A vertical spit with 150 kg of meat turns at up to 10 rpm, and this part holds its bearings above a beam. Heights are from the beam's top. The beam has a 44.2 mm bore through 4 mm of sheet, with a gearbox directly beneath that has four M6 threads on a 65 mm circle. A taper roller bearing, 47 mm outside with a cup 12 mm wide, takes 1,560 N downward with its cup's lower face at 6 mm. A ball bearing, 47 x 12 mm, sits from 28 to 40 mm, and a shaft seal, 47 x 7 mm, from 44 mm. A rotating hub 58 mm across begins at 53 mm. Fat and wash water run down from above. 150 a year.

Both bearings and the seal share an outside diameter of 47 mm, so one bore from the top can hold all three, turned in one clamping and therefore in line. I turn the housing from stainless steel 304.

The taper bearing's cup rests on a shoulder at 6 mm, where the bore narrows to 40 mm. The shoulder's 477 mm² carry 1,560 N at about 3 MPa. The cup's seat is 0.02 mm under size for a tight fit. Above it the bore is only 0.01 mm under, so the ball bearing can be pushed down until the taper bearing seats.

The body is 54 mm across and 52 mm high: it ends 1 mm below the hub, which overhangs it and sheds the water. An 80 mm flange, 8 mm thick, has four 6.6 mm holes; the M6 heads clear the body by 0.5 mm. A 44 mm spigot, 3.5 mm long, centres it in the beam without reaching the gearbox.

The model, in CadQuery:

```python
"""Spit housing."""

import cadquery as cq

CLEAR = {3: 3.4, 4: 4.5, 5: 5.5, 6: 6.6, 8: 9, 10: 11}
SEAT_FIT = 0.02
LEAD_IN = 0.5
HOUSING_H = 52
REDUCER_CIRCLE = 65


def turned(*profile):
    """Revolves a profile of (diameter, z) about z."""
    return (
        cq.Workplane("XZ")
        .polyline([(d / 2, z) for d, z in profile])
        .close()
        .revolve(360, (0, 0, 0), (0, 1, 0))
    )


housing = turned(
    (40, -3.5), (43, -3.5), (44, -3), (44, 0), (80, 0), (80, 8), (54, 8), (54, HOUSING_H), (48, HOUSING_H), (47 - SEAT_FIT / 2, HOUSING_H - LEAD_IN),
    (47 - SEAT_FIT / 2, 18), (47 - SEAT_FIT, 18), (47 - SEAT_FIT, 6), (40, 6))  # the taper bearing's cup sits tight; the ball bearing is a light press, and is pushed down by both rings until the cone seats
housing = (
    housing.copyWorkplane(cq.Workplane("XY", origin=(0, 0, 8)))
    .polarArray(REDUCER_CIRCLE / 2, 45, 360, 4)
    .hole(CLEAR[6])
)

result = housing
```
